When a short circuit hits, this piece is pulled 3.1 mm down a tube and drives a striker that opens the breaker. The tube's bore is 6 mm. Take the end face of the fixed core as zero: the piece rests 3.1 mm above it on a 2.8 mm wide spring that pushes up with 3.1 N. The iron eye that feeds it flux lies from 9.6 to 10.8 mm up, and there is room up to 13 mm for the piece and its stop. A plastic striker with a 1.8 mm shaft hangs from its underside on the axis. It must stay free in dry air for decades; 1,000,000 are needed a year.

The plunger must be magnetic, smooth and cheap, so it is cold headed from low-carbon C10C steel and thinly zinc plated against rust.

At 5.8 mm diameter it has 0.1 mm clearance all round in the tube: enough to slide without grease, and close enough to lose little pull across the gap. It is 8.7 mm long. At rest its top stands 11.8 mm above the core, 1 mm past the iron eye, so the eye faces solid steel when the pull has to overcome the spring.

The underside is flat, for the spring and for a full pole face. A blind hole, 1.74 mm wide and 3.5 mm deep, grips the 1.8 mm striker shaft with 0.06 mm interference, so no other fastening is needed. A 0.4 mm chamfer breaks the top edge.

CAD program (build123d, mm):

```python
"""Plunger. Z runs up from its underside (0), which at rest is 3.1 mm above the core's end face."""

from build123d import *

PLUNGER_D = 5.8
PLUNGER_L = 8.7
STRIKER_D = 1.8
STRIKER_GRIP = 3.5


def plunger_profile():
    r, hole = PLUNGER_D / 2, STRIKER_D / 2 - 0.03
    return [(0, STRIKER_GRIP), (hole, STRIKER_GRIP), (hole, 0), (r, 0), (r, PLUNGER_L - 0.4), (r - 0.4, PLUNGER_L), (0, PLUNGER_L)]


profile = plunger_profile()

with BuildPart() as p:
    with BuildSketch(Plane.XZ):
        Polygon(*profile, align=None)
    revolve(axis=Axis.Z)

result = p.part
```
